Our vacuum pump needs a plate for its ratings. Design the blank; the text is marked on it afterwards.

It is riveted to a steel holder 2 mm thick, whose flat face is 160 wide and 106 high. Below that face the holder bends back towards the pump. From the middle of the face, the four rivet holes lie 72 to either side and 45 up and down. The rivets are 3 mm and close on a stack of 3 mm at most.

The holder is welded to the shell a little above a boiler that runs near 230 °C, so take that as the limit. The plate carries no load, but it hangs in a dusty shop where hands and hoses brush past. It must stay readable for the pump's life. One per pump, 60 a year.

Heat rules out a plastic label or a glued one, since the holder may approach 230 °C. I use 304 stainless sheet, which stands that and needs no paint that could hide or lose the text.

The sheet is 1 mm thick. With the holder's 2 mm that makes the 3 mm which the rivets can close on.

The outline is 158 × 104, 1 mm inside the holder's face on every side. No thin edge then stands out to catch a hand or hose, and the lower edge stays off the holder's bend, where it could not lie flat. The corners are rounded to 2 mm for the same hands.

Four holes of 3.2 take the rivets, with 5.4 mm of metal left to the nearest edge. Outline and holes are laser cut in one go, so 60 a year need no tool.

The part in FreeCAD (millimetres):

```python
"""Rating plate."""

import FreeCAD as App
import Part
from FreeCAD import Vector

LABEL_W = 160
LABEL_H = 106
LABEL_T = 1
RIVET_IN = 8
RIVET_HOLE = 3.2
RIVETS = [(y * (LABEL_W / 2 - RIVET_IN), z * (LABEL_H / 2 - RIVET_IN)) for y in (-1, 1) for z in (-1, 1)]

width = LABEL_W - 2
height = LABEL_H - 2
plate = Part.makeBox(width, height, LABEL_T, Vector(-width / 2, -height / 2, 0))
corners = [e for e in plate.Edges if abs(e.Vertexes[0].Z - e.Vertexes[1].Z) > LABEL_T / 2]
plate = plate.makeFillet(2, corners)

holes = [Part.makeCylinder(RIVET_HOLE / 2, LABEL_T + 2, Vector(x, y, -1)) for x, y in RIVETS]

result = plate.cut(holes)
Part.show(result)
```
